The main member of a vacuum lifter's frame hangs from a hinge and crank at its middle and carries two sliding cross arms, centred up to 459.5 mm out on each side. Each arm may load it with 1088 N, and a proof lift doubles that. The arms' sleeves are 41 mm wide inside and must slide 250 mm inward over a smooth surface. The member also stores at least one litre of vacuum at −80 kPa, drawn through a G1/8 socket on top, 44 mm from the middle. Stop bushes with 10 mm spigots come up through its top at 494.5 mm, and 18 mm vent sockets go in from below at 484 mm. Damp air is drawn through it. Build 200 a year.

A closed tube can be both beam and tank. Square tube of 40 mm runs in the sleeves with 0.5 mm of play a side. With 3 mm walls and a length of 1008 mm it holds about 1.15 litres between its end caps.

The vacuum port weakens the top wall where the bending is high, so it is only 5 mm in diameter; the socket rings it outside. There 1088 N × 416 mm = 452 N m acts on 4.4 cm³, giving 103 MPa, or 206 at the proof lift. S355 leaves a useful margin for the welds; S235 would leave little.

The tube is sawn and drilled. The holes for stop bushes and vent sockets have a 2 mm chamfer, so their welds can be dressed flush under the sliding sleeves. The outer edges of both ends are broken by 0.4 mm. Hot-dip zinc reaches the inside through the vents.

The model, in FreeCAD:

```python
"""Beam. Welded airtight between its caps, and galvanised inside and out; a welded socket rings its port."""

import FreeCAD as App
import Part
from FreeCAD import Vector

WIDTH = 1147
LEAD_IN = 0.5  # default chamfer at a hole's mouth; the bush and socket holes here take WELD_CHAMFER instead, the port none
EDGE_BREAK = 0.4  # on the outer edges of both ends; the beam is too long to tumble
PAD_D = 228
BEAM, BEAM_WALL, BEAM_R, BEAM_L = 40, 3, 4.5, 1008
ARM_Y = (WIDTH - PAD_D) / 2
SLEEVE_L = 60
STOP_HEAD = 10
BEAM_STOP_OUT = ARM_Y + SLEEVE_L / 2 + STOP_HEAD / 2
STOP_BUSH = (12, 10, 16, 10.5)  # body, spigot, length, depth of thread; it is blind, to keep the beam airtight
WELD_CHAMFER = 2  # round each stop bush and vent socket; the weld fills it and is dressed flush
BEAM_PORT_Y, BEAM_PORT_D = 44, 5  # the beam is the vacuum reserve, of 1.15 litres
VENT_Y = 484
VENT_SEAT = 18.25
UP = Vector(0, 0, 1)
DOWN = Vector(0, 0, -1)


def rod(d, start, way, length):
    """A round feature: a boss when added, a hole when subtracted."""
    return Part.makeCylinder(d / 2, length, start, way)


def lead_in(d, start, way, size=LEAD_IN):
    """The chamfer at a hole's mouth."""
    return Part.makeCone(d / 2 + size, d / 2, size, start, way)


def square_bar(size, r, length):
    """A square bar along y, centred on the origin, with its long edges rounded."""
    bar = Part.makeBox(size, length, size, Vector(-size / 2, -length / 2, -size / 2))
    return bar.makeFillet(r, [e for e in bar.Edges if abs(e.CenterOfMass.y) < 1e-3])


def beam_holes():
    """Mouth, way in and size of each hole that is chamfered for a flush weld: stop bushes above, vent sockets below."""
    holes = []
    for side in SIDES:
        holes.append((Vector(0, side * BEAM_STOP_OUT, BEAM / 2), DOWN, STOP_BUSH[1] + 0.1))
        holes.append((Vector(0, side * VENT_Y, -BEAM / 2), UP, VENT_SEAT))
    return holes


SIDES = (-1, 1)  # near, far

beam = square_bar(BEAM, BEAM_R, BEAM_L)
end_edges = [e for e in beam.Edges if abs(abs(e.CenterOfMass.y) - BEAM_L / 2) < 1e-3]
beam = beam.makeChamfer(EDGE_BREAK, end_edges)
beam = beam.cut(square_bar(BEAM - 2 * BEAM_WALL, BEAM_R - BEAM_WALL, BEAM_L))
for mouth, way, d in beam_holes():
    beam = beam.cut([rod(d, mouth, way, BEAM_WALL), lead_in(d, mouth, way, WELD_CHAMFER)])
beam = beam.cut(rod(BEAM_PORT_D, Vector(0, BEAM_PORT_Y, BEAM / 2), DOWN, BEAM_WALL))

result = beam
Part.show(result)
```
